The cast base of an industrial robot is open underneath, and a thin steel cover closes it. This part seals that joint to IP54 against dust and splashed coolant. Some gear grease may drip on it.

All sizes are diameters about the base's axis:
- opening in the casting: about 523 mm
- machined recess round it: 566 mm, 13 mm deep
- cover: a flat disc of 564 mm, 1.9 mm thick
- screws: twelve M6, evenly spaced on 544 mm, the first at 15°

The cover is taken off for service and goes back on the same seal. The thin sheet can press only lightly between its screws. Yearly need: 300.

The cover is only 1.9 mm thick and its screws stand π × 544 / 12 = 142 mm apart, so the seal must yield under little pressure. Soft sheet rubber does that, and NBR withstands grease and coolant. A flat ring is cut from 1 mm sheet without a mould.

Its outside is 564 mm, flush with the cover. Its inside is 524 mm, just clear of the casting's opening. That makes a 20 mm band with the screw circle in its middle. The 6.6 mm holes leave 6.7 mm of rubber on either side, so the band seals past each screw and does not tear when it is lifted off.

The part in build123d (millimetres):

```python
"""Bottom cover gasket."""

import math
from collections import namedtuple
from build123d import *

GASKET = 1
CUT = Mode.SUBTRACT
Metric = namedtuple("Metric", "pitch core clear head key")
METRIC = {3: Metric(0.5, 2.5, 3.4, 5.5, 2.5), 4: Metric(0.7, 3.3, 4.5, 7, 3), 5: Metric(0.8, 4.2, 5.5, 8.5, 4), 6: Metric(1, 5, 6.6, 10, 5),
          8: Metric(1.25, 6.8, 9, 13, 6), 10: Metric(1.5, 8.5, 11, 16, 8), 12: Metric(1.75, 10.2, 13.5, 18, 10), 16: Metric(2, 14, 17.5, 24, 14)}
BOTTOM_D = 564


def polar(radius, angle):
    return radius * math.cos(math.radians(angle)), radius * math.sin(math.radians(angle))


def circle_of(d, count, start=None):
    return [polar(d / 2, (180 / count if start is None else start) + 360 * k / count) for k in range(count)]


BOTTOM_SCREWS = circle_of(BOTTOM_D - 20, 12)


def disc(d, at=(0, 0)):
    with BuildSketch(Plane((*at, 0))) as shape:
        Circle(d / 2)
    return shape.sketch


shape = disc(BOTTOM_D)
thick = GASKET
screws = BOTTOM_SCREWS
size = 6
windows = [disc(BOTTOM_D - 40)]

with BuildPart() as cover:
    with BuildSketch():
        add(shape)
        with Locations(*screws):
            Circle(METRIC[size].clear / 2, mode=CUT)
        for window in windows:
            add(window, mode=CUT)
    extrude(amount=thick)

result = cover.part
```
